- Ledge in a vehicle's lift well that carries the track of one scissor-lift roller.
- Datum: the corner where the side beam's vertical face meets the bulkhead's. Both faces are there to weld to.
- Track: a steel channel 70 mm high and 765 mm long, starting 20 mm from the bulkhead and lying 138 to 191 mm from the beam. Its seat is 56.2 mm above the floor.
- The roller presses down with 7 kN, 175 mm from the beam, and travels from 62 to 348 mm from the bulkhead.
- Three upright braces stand on the ledge, 115, 385 and 655 mm from the bulkhead. They reach 115 mm out from the beam.
- The well's floor plate begins 815 mm from the bulkhead.
- Nothing may hang lower than 30 mm above the road.
- Needed: 80 a year.

Between the track's seat and the clearance line there are only 26 mm, so a deep bracket underneath is ruled out. The ledge is a flat S355 plate, held from above by the braces.

It is 12.7 mm thick, which leaves its underside 43 mm above the road. The roller runs 60 mm beyond the braces' tips. The welded track spreads its load; over an assumed 200 mm of length, 7,000 × 60 N mm on 5,380 mm³ gives 78 MPa.

The width of 192 mm runs from the beam to just past the track's open edge, so the flange under the roller is backed all the way. The length of 805 mm supports the whole track and stops 10 mm short of the floor plate. The plate is laser-cut, and its edges are broken by 0.3 mm so that they hold paint and cut no hand.

The model, in build123d:

```python
"""Sill: the ledge under the roller's track.

The origin is the plate's middle: 402.5 from the bulkhead, 96.1 from the beam and 6.35 below the track's seat.
x runs along the beam, and z points up.
"""

from build123d import *

T6 = 6.35
T13 = 12.7
EDGE_BREAK = 0.3  # on the open cut edges of pieces too large to tumble, so that they cut no hand and hold their paint
HALF_W = 925
IN_Y = HALF_W - T6
BEAM_W = 152.4
BEAM_Y = IN_Y - BEAM_W
BULKHEAD_X = 2555
WELL_FLOOR_X = 1740
SILL_Y = 574


def cut_circles(holes):
    for x, y, d in holes:
        with Locations((x, y)):
            Circle(d / 2, mode=Mode.SUBTRACT)


def plate(shape, t, holes=()):
    """Flat plate about z = 0. shape: an outline, or the sides of a rectangle."""
    with BuildPart() as part:
        with BuildSketch():
            if isinstance(shape, tuple):
                Rectangle(*shape)
            else:
                add(shape)
            cut_circles(holes)
        extrude(amount=t / 2, both=True)
    return part.part


def flange_tips(channel, way):
    """The rims of a bent channel's two long cut faces, which look along way."""
    return [face.outer_wire() for face in channel.faces().filter_by(GeomType.PLANE).filter_by(lambda f: f.normal_at().dot(way) > 0.99).sort_by(Axis((0, 0, 0), way))[-2:]]


blank = plate((BULKHEAD_X - WELL_FLOOR_X - 10, BEAM_Y - SILL_Y), T13)
tips = None

with BuildPart() as part:
    add(blank)
    faces = part.faces().filter_by(Plane.XY).sort_by(Axis.Z)
    rims = [faces[0].outer_wire(), faces[-1].outer_wire(), *(flange_tips(part.part, tips) if tips else ())]
    chamfer([edge for rim in rims for edge in rim.edges()], EDGE_BREAK)

result = part.part
```
